This gear tilts a small camera head. Datum: the tilt axis is x; y points back, z up, with the head level.

It meshes with a 26-tooth acetal pinion, module 0.5, 20° pressure angle, whose axis is 14.54 mm away and 17° above the y direction. The pinion occupies x 5.4 to 7.4. The head turns from level to 90° down, plus 5° at each end. Torque at the head is 10 mN m lasting and 22 at peak, besides 3 of friction.

The gear is fixed inside the head, which is 12.2 mm high inside and has its front wall's inner face at y −8. Two ribs on that wall leave x 5.3 to 7.5 free between them. The head's front half ends at y −2; its back half has a slot for the teeth, x 5.3 to 7.5, open from below up to z 5.2. A boss 4.6 mm across at x 2.2 faces back at y −1.2 and carries a 3.2 mm spigot. One screw through the spigot closes the head and can clamp a 1.2 mm thickness there. The parts run dry. 100,000 a year.

The centre distance sets the wheel: 14.5 / 0.25 − 26 = 32 teeth, on a pitch radius of 8 mm. Only 100° of it ever works, so it is a sector with about 140° of teeth, cut away where the head's front needs the room.

Acetal needs no grease, and injection moulding forms the teeth at no extra cost. Dry against a pinion of the same acetal it wears faster than against another plastic or steel, but under a lasting 13 / 8 = 1.6 N and a quarter turn at a time the wear stays small. With friction, peak torque puts 25 / 8 = 3.1 N on a tooth. Over a 2 mm face that is about 9 MPa, well within acetal. Teeth are 0.04 mm thin, which leaves play in the mesh.

Torque must pass into the head without a second screw. A fork 1.2 mm thick slips over the spigot and is clamped by the head's own screw. An 11.9 mm high foot runs forward to the front wall and fills the head's inner height, so the gear cannot turn about the spigot.

The model, in build123d:

```python
"""Tilt sector gear."""

import math
from build123d import *

WALL = 1.2
DRAFT = 1.0
GAP = 0.1  # between mouldings that sit side by side
RAKE = 8
HEAD_H = 14.6
HEAD_FACE = 9.6
HEAD_SPLIT = 2
HEAD_SCREW_X, HEAD_BOSS_D, SPIGOT_D, FORK_T, FORK_H = 2.2, 4.6, 3.2, 1.2, 6.4  # the head's screw clamps the sector by its fork
MODULE = 0.5
SECTOR_TEETH = 32
BACKLASH = 0.04
GEAR_X = 5.4
GEAR_W = 2
MESH_ANGLE = 9  # the line of centres rises over y by this and RAKE together


def tan(angle):
    return math.tan(math.radians(angle))


def polar(r, angle):
    return r * math.cos(math.radians(angle)), r * math.sin(math.radians(angle))


def rect(x0, x1, y0, y1, r=0):
    return [(x0, y0, r), (x1, y0, r), (x1, y1, r), (x0, y1, r)]


def outline(points, inset=0.0, least_r=0.25):
    """The face inside corners (x, y[, radius]), drawn in by inset."""
    if sum(a[0] * b[1] - b[0] * a[1] for a, b in zip(points, [*points[1:], points[0]])) < 0:
        points = points[::-1]
    spots, corners = [Vector(*p[:2]) for p in points], []
    for k, p in enumerate(spots):
        u, v = (p - spots[k - 1]).normalized(), (spots[(k + 1) % len(spots)] - p).normalized()
        turn = math.atan2(u.cross(v).Z, u.dot(v))
        inward = Vector(-(u + v).Y, (u + v).X).normalized()
        p += inward * (inset / math.cos(turn / 2))
        if len(points[k]) > 2 and points[k][2]:
            r = max(points[k][2] - inset * math.copysign(1, turn), least_r)
            leg = r * abs(math.tan(turn / 2))
            corners.append((p - u * leg, p + inward * math.copysign(r / math.cos(turn / 2) - r, turn), p + v * leg))
        else:
            corners.append((p,))
    edges = []
    for corner, following in zip(corners, [*corners[1:], corners[0]]):
        edges += [Edge.make_three_point_arc(*corner)] if len(corner) > 1 else []
        edges.append(Edge.make_line(corner[-1], following[0]))
    return Face(Wire(edges))


def drafted(points, start, end, draft=DRAFT, inset=0.0, plane=Plane.XY):
    """The outline at start, extruded to end; it narrows on the way by draft, or widens if that is negative."""
    foot, way = plane.offset(start), plane.z_dir * math.copysign(1, end - start)
    prism = Solid.extrude(foot * outline(points, inset, 0.25 + abs(end - start) * tan(max(draft, 0))), way * abs(end - start))
    walls = [face for face in prism.faces() if abs(face.normal_at().dot(way)) < 0.5]
    return prism.draft(walls, Plane(foot.origin, z_dir=way), draft) if draft else prism


FRONT_VIEW = Plane.XZ  # sketches in x and z; its normal points forward, to -y


def gear_outline(teeth, phase):
    """Involute teeth, 20 degrees; one tooth points along phase."""
    pitch = MODULE * teeth / 2
    base, root, tip = pitch * math.cos(math.radians(20)), pitch - 1.25 * MODULE, pitch + MODULE
    involute = lambda r: math.tan(a := math.acos(min(base / r, 1))) - a
    half = lambda r: math.degrees((math.pi * MODULE / 2 - BACKLASH) / (2 * pitch) + involute(pitch) - involute(r))
    flank = lambda angle, side: [Vector(*polar(r, angle + side * half(r))) for r in (root, pitch, tip)]
    edges = []
    for k in range(teeth):
        angle = phase + 360 * k / teeth
        up, down, following = flank(angle, -1), flank(angle, 1)[::-1], flank(angle + 360 / teeth, -1)
        edges += [Edge.make_three_point_arc(*up), Edge.make_line(up[-1], down[0]), Edge.make_three_point_arc(*down), Edge.make_line(down[-1], following[0])]
    return Face(Wire(edges))


inner = HEAD_H / 2 - WALL - 0.15
with BuildPart() as sector:
    with BuildSketch(Plane.YZ.offset(GEAR_X)):
        add(gear_outline(SECTOR_TEETH, RAKE + MESH_ANGLE + 180 / SECTOR_TEETH))
        add(outline([(-HEAD_SPLIT + GAP, -12), (12, -12), (12, 5.1), (-HEAD_SPLIT + GAP, 5.1)]), mode=Mode.INTERSECT)
        add(outline(rect(-(HEAD_FACE - 0.4 - WALL), 0, -inner, inner)))
    extrude(amount=GEAR_W)
    add(drafted(rect(-FORK_T, 0, -FORK_H / 2, FORK_H / 2), GEAR_X, HEAD_SCREW_X - HEAD_BOSS_D / 2, 0.5, -0.03, Plane.YZ))
    with BuildSketch(FRONT_VIEW.offset(-1)):
        with Locations((HEAD_SCREW_X, 0)):
            Circle(SPIGOT_D / 2 + 0.05)
            Trapezoid(SPIGOT_D + 0.3, 3, 88, rotation=-90, align=(Align.CENTER, Align.MAX))
    extrude(amount=FORK_T + 2, mode=Mode.SUBTRACT)

result = sector.part
```
